To raise and lower its ring gear, a lapping machine turns a large nut round a threaded steel sleeve that can't turn. Heights in mm are from the fixed cast-iron face on which the nut runs.

- Sleeve thread 220 × 6. Its lower end moves between z 0 and 31.
- Load 1,600 N down. It must stay up without power or brake.
- Driven by a steel pinion of 50 teeth, module 3, 20°, 225 away, with teeth from z 33 to 67. The ratio is 50:100, at 14 rpm and 100 N m at most.
- Three fixed keepers stand outside radius 145.3 and hook 10 inward at z 10.2, to hold the nut down. Their screw heads reach z 28.
- Grease rises through the fixed face at radius 128. The thread needs a nipple of its own, M8 × 1, reached from the side.
- A flag on the sleeve passes over the nut at z 70.
- 60 a year.

This part slides on steel in its thread and on iron under its foot, so I make the whole of it in bronze CuSn12, gear teeth included. They can bear it: 100 N m at 150 radius is 667 N, or 667/(30 × 3 × 0.44) = 17 MPa at their roots. It is turned and threaded from a spun-cast bush, then hobbed.

The thread rises 6 in π × 217, half a degree. Even with friction of only 0.05 the load can't turn it back.

The nut is 65 high, 5 under the flag. With the sleeve raised, 34 of thread stay engaged. The 100 teeth fill the top 30, above the keepers and their screws.

A foot of 290 diameter, 10 thick, runs under the keepers' hooks with 0.2 of play. A groove 6 wide in its underside spreads the grease that rises there. The nipple sits in the neck of 256, between keepers and teeth, and its passage opens into the thread. The lowest 12 of the bore are unthreaded.

The part in build123d (millimetres):

```python
"""Lift nut."""

import math
from build123d import *

GREASE_WAY_D = 5
THRUST_GROOVE_R = 128
NIPPLE_SEAT = (12, 1)
LIFT_THREAD = 220
NUT_H, NUT_THREAD_Z, NUT_NECK_D, NUT_FOOT_D, NUT_FOOT_H, NUT_NIPPLE_Z = 65, 12, 256, 290, 10, 27
MODULE = 3
FACE = 30
LIFT_WHEEL = 100
BACKLASH, ROOT_ROUND = 0.07, 0.1  # shares of the module: each tooth is thinned by one, and its root is rounded as high as the other
UP = (0, 0, 1)
DOWN = (0, 0, -1)
UNDER = (Align.CENTER, Align.CENTER, Align.MAX)


def polar(r, angle):
    return r * math.cos(math.radians(angle)), r * math.sin(math.radians(angle))


def outline(points):
    """A face through (x, y) or (x, y, corner radius), looking along +z."""
    runs = []
    for before, point, after in zip([points[-1], *points], points, [*points[1:], points[0]]):
        p = Vector(*point[:2])
        if len(point) < 3:
            runs.append([p])
            continue
        a, b = (Vector(*before[:2]) - p).normalized(), (Vector(*after[:2]) - p).normalized()
        half = math.acos(a.dot(b)) / 2
        leg = point[2] / math.tan(half)
        runs.append([p + a * leg, p + (a + b).normalized() * (point[2] / math.sin(half) - point[2]), p + b * leg])
    edges = []
    for run, following in zip(runs, [*runs[1:], runs[0]]):
        if len(run) == 3:
            edges.append(Edge.make_three_point_arc(*run))
        if (following[0] - run[-1]).length > 1e-6:
            edges.append(Edge.make_line(run[-1], following[0]))
    face = Face(Wire(edges))
    return face if face.normal_at().Z > 0 else -face


def section(*points):
    """Half the section of a round piece, through (diameter, z) or (diameter, z, corner radius)."""
    return Plane.XZ * outline([(p[0] / 2, *p[1:]) for p in points])


def hollow(*points):
    """Bores the piece along its axis, through (diameter, z)."""
    revolve(section((0, points[0][1]), *points, (0, points[-1][1])), Axis.Z, mode=Mode.SUBTRACT)


def disc(d, bore=0, z=0):
    return Pos(0, 0, z) * Face(Wire.make_circle(d / 2), [Wire.make_circle(bore / 2)] if bore else [])


def teeth(module, count, z=0, inside=False):
    """Involute teeth of 20 degrees with rounded roots and one tooth on +x; inside: the room in a ring gear, with one gap on +x."""
    pressure, pitch, rounding = math.radians(20), module * count / 2, ROOT_ROUND * module
    base, backlash = pitch * math.cos(pressure), module * (-BACKLASH if inside else BACKLASH)
    inner, outer = pitch - module * (1 if inside else 1.25), pitch + module * (1.25 if inside else 1)
    flank = (inner, pitch, outer - rounding) if inside else (inner + rounding, pitch, outer)

    def half(r):
        roll = math.acos(min(1, base / r))
        return math.degrees((math.pi * module / 2 - backlash) / (2 * pitch) + math.tan(pressure) - pressure - math.tan(roll) + roll)

    edges, step = [], 360 / count
    for k in range(count):
        rise, fall, following = ([polar(r, n * step + side * half(r)) for r in flank] for n, side in ((k, -1), (k, 1), (k + 1, -1)))
        arcs = rise, (rise[2], polar(outer, k * step), fall[2]), fall[::-1], (fall[0], polar(inner, (k + 0.5) * step), following[0])
        edges += [Edge.make_three_point_arc(*points) for points in arcs]
    return Pos(0, 0, z) * Face(Wire(edges))


def facing(point, way):
    """The place whose +z points against way: a screw placed so goes in along way."""
    return Plane(Vector(*point), z_dir=-Vector(*way)).location


def boss(places, d, long, way=UP, mode=Mode.ADD):
    with Locations(*[facing(p, way) for p in places]):
        Cylinder(d / 2, long, align=UNDER, mode=mode)


def drill(places, d, depth, way=DOWN):
    boss(places, d, depth, way, Mode.SUBTRACT)


def inward(angle):
    return (*polar(-1, angle), 0)


def grease_port(r, angle, z, to):
    """A spot face and an M8 x 1 thread for a nipple at the radius r, and the passage inward to the radius to."""
    for d, depth in (NIPPLE_SEAT, (8, 10), (GREASE_WAY_D, r - to)):
        drill([(*polar(r, angle), z)], d, depth, inward(angle))


with BuildPart() as part:
    extrude(teeth(MODULE, LIFT_WHEEL, NUT_H - FACE), FACE)
    extrude(disc(NUT_NECK_D), NUT_H)
    extrude(disc(NUT_FOOT_D), NUT_FOOT_H)
    hollow((LIFT_THREAD + 4, 0), (LIFT_THREAD + 4, NUT_THREAD_Z), (LIFT_THREAD, NUT_THREAD_Z), (LIFT_THREAD, NUT_H))
    extrude(disc(2 * THRUST_GROOVE_R + 6, 2 * THRUST_GROOVE_R - 6), 1.5, mode=Mode.SUBTRACT)  # spreads grease over the thrust face
    grease_port(NUT_NECK_D / 2, -90, NUT_NIPPLE_Z, LIFT_THREAD / 2 - 1)  # opens into the thread, and is greased with the ring sunk

result = part.part
```
